Design the body of the hydraulic brake in a prosthetic knee. Heights are in mm up its axis from the lower pivot, on which it swings 14°. A 26 mm piston sweeps from 73.8 to 117.5. An M28 × 1 cap closes the top at 130 and seals on 29 mm diameter at 128. Below, a 26 mm reservoir piston works between 36 and 61, over a base that screws in at 29 with M30 × 1. Two 8 mm valve rotors stand from 66 to 77.5, with axes 25.5 mm behind the main axis and 7.5 mm to each side; their motor plate bolts on at 55. Drilled passages are closed by bought 4 mm plugs, 3.8 mm long and sunk 0.5 mm. Four bought valve inserts are swelled into their bores: a check valve and a relief valve, 5.5 mm across, stand over the rotors from 85 to 92; a refill valve and a second relief valve, 8 mm across, stand between the two pistons from 62.6 to 72.6, with axes 3.5 mm ahead of the main axis and 6 mm to each side. Relief valves limit the piston's oil to 200 bar; the reservoir sees 11 bar. Neighbouring cases leave 35 mm of width beside the barrel. Make 200 a year, as light as is safe.

Oil at 200 bar has to pass between piston and valves, and every joint on that way would need a seal. I therefore mill barrel, reservoir and valve block from one piece of 7075, with a 9 mm bulkhead between the two bores. The bores are honed and hard anodised for the seals and rotors, and lead-in cones ease the seals in.

The barrel is 33 mm across, a 3.5 mm wall: 20 MPa × 13/3.5 gives 74 MPa. The thinnest ring under pressure is the cap's seal seat, with 1.5 mm left: 20 × 14.5/1.5 is 193 MPa, still well under the alloy's yield.

Round the rotors the block reaches 37 mm back, against 34 mm higher up. The plugs there end at 32.7 mm, about 3 mm from the rotor bores. At 34 mm they would swell 0.2 mm from the bore and distort it.

The model, in build123d:

```python
"""Cylinder. Barrel, reservoir and valve block in one."""

import math
from collections import namedtuple
from build123d import *

Bow = namedtuple("Bow", "u v r")  # in an outline: an arc to this point, clockwise if r is positive
Bore = namedtuple("Bore", "at along d depth pitch sink end", defaults=(0, 0, "point"))  # pitch: tapped; sink: countersink; end: point, jig, flat, ream, seat (flat and reamed), bore
UP = (0, 0, 1)
DOWN = (0, 0, -1)
FORE = (-1, 0, 0)
INWARD = (0, 1, 0)
SIDES = (-1, 1)
RUN_OUT = 2  # pitches of core hole under a thread
DRILL_POINT, JIG_POINT = 0.18, 0.3  # of the diameter: carbide, and the twist drill of a jig
BORE_D = 26
BARREL_R, BARREL_LOW, BARREL_TOP, COLLAR_R = 16.5, 29, 130, 16
BULKHEAD_LOW, BULKHEAD_TOP = 61, 70
GLAND_D, GLAND_SEAT, GLAND_THREAD, GLAND_DEPTH = 29, 4, 28, 11  # M28 x 1 under the O-ring's seat
BASE_THREAD = 30
BASE_DEPTH = 8.5
LEAD_IN, LEAD_LENGTH = 0.5, 1.5  # the cones that ease the seals into both bores
BORE_MOUTHS = ((BARREL_TOP - GLAND_DEPTH - RUN_OUT, -1), (BARREL_LOW + BASE_DEPTH + RUN_OUT, 1))
LEAD_CONES = [[(BORE_D / 2 + LEAD_IN, z), (BORE_D / 2, z + way * LEAD_LENGTH)] for z, way in BORE_MOUTHS]
BLOCK_LOW, BLOCK_TOP, BLOCK_BACK, BLOCK_SIDE, RIB_TOP, RIB_R = 55, 100, 34, 14, 124.5, 6
CHEST_BACK, CHEST_TOP = 37, 79  # round the rotors the block is deeper, so that the plugs swell 3 mm from their bores
VALVE_X = 25.5
VALVE_Y = 7.5
VALVE_D = 8
VALVE_TOP = 77.5
RISER_X = 17
PORT_D, RETURN_Z, PORT_Z, GALLERY_Z, CROSS_Z = 4, 66, 72.5, 82, 95
POCKET_D, POCKET_W, POCKET_Z = 16, 3, BORE_MOUTHS[0][0]  # joins the riser to the bore, above the piston seal's way
POCKET_AT = tuple(v * (1 - POCKET_D / 2 / math.hypot(RISER_X, VALVE_Y)) for v in (RISER_X, VALVE_Y))
CHECK_D = 5.5
CHECK_TOP = 92
INSERT_D = 8
INSERT_AT = (-3.5, 6)
INSERT_LOW = 62.6
COVER_SCREW, MOTOR_SCREW_XS = (0, 89), (22, 29)
BLOCK_SHAPE = ((0, 0, BARREL_R), (BLOCK_BACK - 4, -9.5, 4), (BLOCK_BACK - 4, 9.5, 4))
CHEST_SHAPE = (BLOCK_SHAPE[0], *((CHEST_BACK - r, y, r) for _, y, r in BLOCK_SHAPE[1:]))
RIB_SHAPE = ((0, 0, BARREL_R), (RISER_X, VALVE_Y, RIB_R))
BARREL_BORES = [Bore((0, 0, BARREL_TOP), DOWN, BORE_D, BARREL_TOP - BULKHEAD_TOP, end="bore"), Bore((0, 0, BARREL_LOW), UP, BORE_D, BULKHEAD_LOW - BARREL_LOW, end="bore")]
END_BORES = [Bore((0, 0, BARREL_TOP), DOWN, GLAND_THREAD, GLAND_DEPTH, 1, end="flat"), Bore((0, 0, BARREL_TOP), DOWN, GLAND_D, GLAND_SEAT, sink=30, end="bore"),
             Bore((0, 0, BARREL_LOW), UP, BASE_THREAD, BASE_DEPTH, 1, end="flat")]
DEEP_PASSAGES = [Bore((RISER_X, VALVE_Y, RIB_TOP), DOWN, PORT_D, RIB_TOP - 0.5 - PORT_Z), Bore((VALVE_X - 0.5, 0, BLOCK_TOP), DOWN, PORT_D, BLOCK_TOP - 0.3 - RETURN_Z)]  # riser, and from the gallery down
PASSAGES = [Bore((CHEST_BACK, -VALVE_Y, PORT_Z), FORE, PORT_D, CHEST_BACK - 8), Bore((CHEST_BACK, VALVE_Y, PORT_Z), FORE, PORT_D, CHEST_BACK - RISER_X + 2.2),  # flexion port, extension port
            *(Bore((BLOCK_BACK, s * VALVE_Y, CROSS_Z), FORE, PORT_D, BLOCK_BACK - RISER_X + 2.2) for s in SIDES),  # over rod relief valve and check valve
            Bore((RISER_X + 1, -BLOCK_SIDE - 1, CROSS_Z - 0.5), INWARD, PORT_D, BLOCK_SIDE + VALVE_Y + 0.5),  # from the one to the other
            Bore((VALVE_X, -BLOCK_SIDE - 0.3, GALLERY_Z), INWARD, PORT_D, BLOCK_SIDE + VALVE_Y)]  # gallery
VALVE_BORES = [Bore((VALVE_X, s * VALVE_Y, BLOCK_LOW), UP, VALVE_D, VALVE_TOP + 0.2 - BLOCK_LOW, sink=9, end="bore") for s in SIDES]
PLATE_DOWEL_D = 2
PLATE_DOWEL_SEAT = 3.5
PLATE_DOWELS = [(33.5, s * 10) for s in SIDES]
PROBE_D = 3
PROBE_SEAT = 6
PROBE_AT = (14.5, -12)
CYLINDER_BORES = [*VALVE_BORES, *(b for s in SIDES for b in (
    Bore((VALVE_X, s * VALVE_Y, BLOCK_LOW), UP, CHECK_D, CHECK_TOP + 0.6 - BLOCK_LOW, end="seat"), Bore((VALVE_X, s * VALVE_Y, BLOCK_LOW), UP, 5, CROSS_Z - BLOCK_LOW),
    Bore((INSERT_AT[0], s * INSERT_AT[1], BULKHEAD_TOP), DOWN, INSERT_D, BULKHEAD_TOP + 0.6 - INSERT_LOW, end="seat"), Bore((INSERT_AT[0], s * INSERT_AT[1], BULKHEAD_LOW), UP, 6, 3))),
    *(Bore((*spot, BLOCK_LOW), UP, PLATE_DOWEL_D, PLATE_DOWEL_SEAT + 0.6, end="seat") for spot in PLATE_DOWELS), Bore((*PROBE_AT, BLOCK_LOW), UP, PROBE_D + 0.2, PROBE_SEAT),
    Bore((CHEST_BACK, 0, RETURN_Z), FORE, 4.2, CHEST_BACK - 8), Bore((CHEST_BACK, 0, RETURN_Z), FORE, 5, 6.5, 0.8), Bore((8.5, 0, BULKHEAD_LOW), UP, PORT_D, RETURN_Z - BULKHEAD_LOW),  # to the reservoir, and its fill port
    Bore((BLOCK_BACK, *COVER_SCREW), FORE, 2.5, 4.3, 0.45), *PASSAGES]
MOTOR_PLATE_TAPS = [Bore((x, 0, BLOCK_LOW), UP, 2, 5.8, 0.4) for x in MOTOR_SCREW_XS]


def outline(points, plane=Plane.XY):
    """A closed sketch through corners (u, v), rounded corners (u, v, r), bows, and lists that a smooth curve passes."""
    def end(p):
        return (p[-1] if isinstance(p, list) else p)[:2]

    with BuildSketch(plane) as sketch:
        with BuildLine():
            for before, p in zip([points[-1], *points], points):
                if isinstance(p, list):
                    Spline(end(before), *p)
                elif isinstance(p, Bow):
                    RadiusArc(end(before), end(p), p.r)
                else:
                    Line(end(before), end(p))
        make_face()
        for p in points:
            if type(p) is tuple and len(p) == 3:
                fillet(sketch.vertices().sort_by_distance((*p[:2], 0))[0], p[2])
    return sketch.sketch


def hull(circles, grow=0):
    """The outline of a belt laid anticlockwise round circles (u, v, r)."""
    points = []
    for (u0, v0, r0), (u1, v1, r1) in zip(circles, [*circles[1:], circles[0]]):
        a = math.atan2(v1 - v0, u1 - u0) - math.acos((r0 - r1) / math.hypot(u1 - u0, v1 - v0))
        points.append((a, [(u + (r + grow) * math.cos(a), v + (r + grow) * math.sin(a)) for u, v, r in ((u0, v0, r0), (u1, v1, r1))]))
    belt = []
    for (u, v, r), (came, _), (goes, (leave, reach)) in zip(circles, [points[-1], *points], points):
        wrap, r = (goes - came) % math.tau, r + grow
        if wrap > 3:
            belt.append(Bow(u + r * math.cos(came + wrap / 2), v + r * math.sin(came + wrap / 2), -r))
        belt += [Bow(*leave, -r), reach]
    return belt


def prism(points, low, high, mode=Mode.ADD, plane=Plane.XY):
    return extrude(outline(points, plane.offset(low)), high - low, dir=plane.z_dir, mode=mode)


def disc(d, low, high, mode=Mode.ADD, at=(0, 0), plane=Plane.XY):
    with BuildSketch(plane.offset(low)) as sketch:
        with Locations(at):
            Circle(d / 2)
    return extrude(sketch.sketch, high - low, dir=plane.z_dir, mode=mode)


def turned(profile, mode=Mode.ADD):
    return revolve(outline(profile, Plane.XZ), Axis.Z, mode=mode)


def bores(holes):
    for h in holes:
        r, core, floor = h.d / 2, (h.d - h.pitch) / 2, h.depth + RUN_OUT * h.pitch
        mouth = [(h.sink / 2, 0), (r, h.sink / 2 - r)] if h.sink else [(r, 0)]
        run_out = [(core, h.depth), (core, floor)] if h.pitch else []
        section = Plane(h.at, z_dir=h.along)
        section = Plane(h.at, section.x_dir, -section.y_dir)
        tip = floor + 2 * core * {"point": DRILL_POINT, "jig": JIG_POINT}.get(h.end, 0)
        revolve(outline([(0, 0), *mouth, (r, h.depth), *run_out, (0, tip)], section), Axis(h.at, h.along), mode=Mode.SUBTRACT)


with BuildPart() as cylinder:
    disc(2 * BARREL_R, BARREL_LOW, BLOCK_LOW)
    prism(hull(CHEST_SHAPE), BLOCK_LOW, CHEST_TOP)
    prism(hull(BLOCK_SHAPE), CHEST_TOP, BLOCK_TOP)
    prism(hull(RIB_SHAPE), BLOCK_TOP, RIB_TOP)
    disc(2 * COLLAR_R, RIB_TOP, BARREL_TOP)
    bores(BARREL_BORES + END_BORES + CYLINDER_BORES + DEEP_PASSAGES + MOTOR_PLATE_TAPS)
    for mouth, root in LEAD_CONES:
        turned([(0, mouth[1]), mouth, root, (0, root[1])], Mode.SUBTRACT)
    disc(POCKET_D, POCKET_Z, POCKET_Z + POCKET_W, Mode.SUBTRACT, POCKET_AT)

result = cylinder.part
```
